A 0.4 kg battery pack plugs upward on to blades in a floor robot. Something has to press it up, so that it does not shake loose on sills. Plan on at least 8 N, twice its weight.

The pack's underside is 39 mm wide, but its long edges are rounded by 9 mm, so only a strip 21 mm wide is flat. The cell part is 133 mm long. The cover below is flat inside and lies 2 mm under the pack once it is screwed on. Heights vary by a few tenths. The part is fixed to the cover, must not mark the pack's sleeve, and should last the life of the robot at up to 45 °C. 50,000 a year.

A gap of 2 mm that varies by tenths calls for something soft with a long stroke, so I use foam. At 3 mm thick it is squeezed by a third, and a few tenths more or less change the force only moderately.

The pad is a plain strip, 19 x 114 mm with 1 mm corners. The width stays within the pack's 21 mm of flat, so all of it presses. The length spreads the force over most of the cells and leaves the ends free.

Its area is 2,166 mm². To give 8 N the foam needs 8 / 2,166 = 3.7 kPa, and it needs that where the gap is widest. At a gap of 2.3 mm the squeeze is only 0.7 mm. If the force goes in step with the squeeze, that takes 3.7 / 0.7 = 5.3 kPa at the nominal 1 mm, or about 11 N, which a soft grade can reach. The grade's set after long heat is to be tested.

Foam sheet is cut on a steel-rule die, and adhesive on one face holds the strip to the cover.

The part in CadQuery (millimetres):

```python
"""Battery pad."""

import cadquery as cq

FOAM = 3
BATTERY_PAD = (-103, -84, -80, 34)

x0, x1, y0, y1 = BATTERY_PAD

result = (
    cq.Workplane("XY")
    .center((x0 + x1) / 2, (y0 + y1) / 2)
    .rect(x1 - x0, y1 - y0)
    .extrude(FOAM)
    .edges("|Z")
    .fillet(1)
)
```
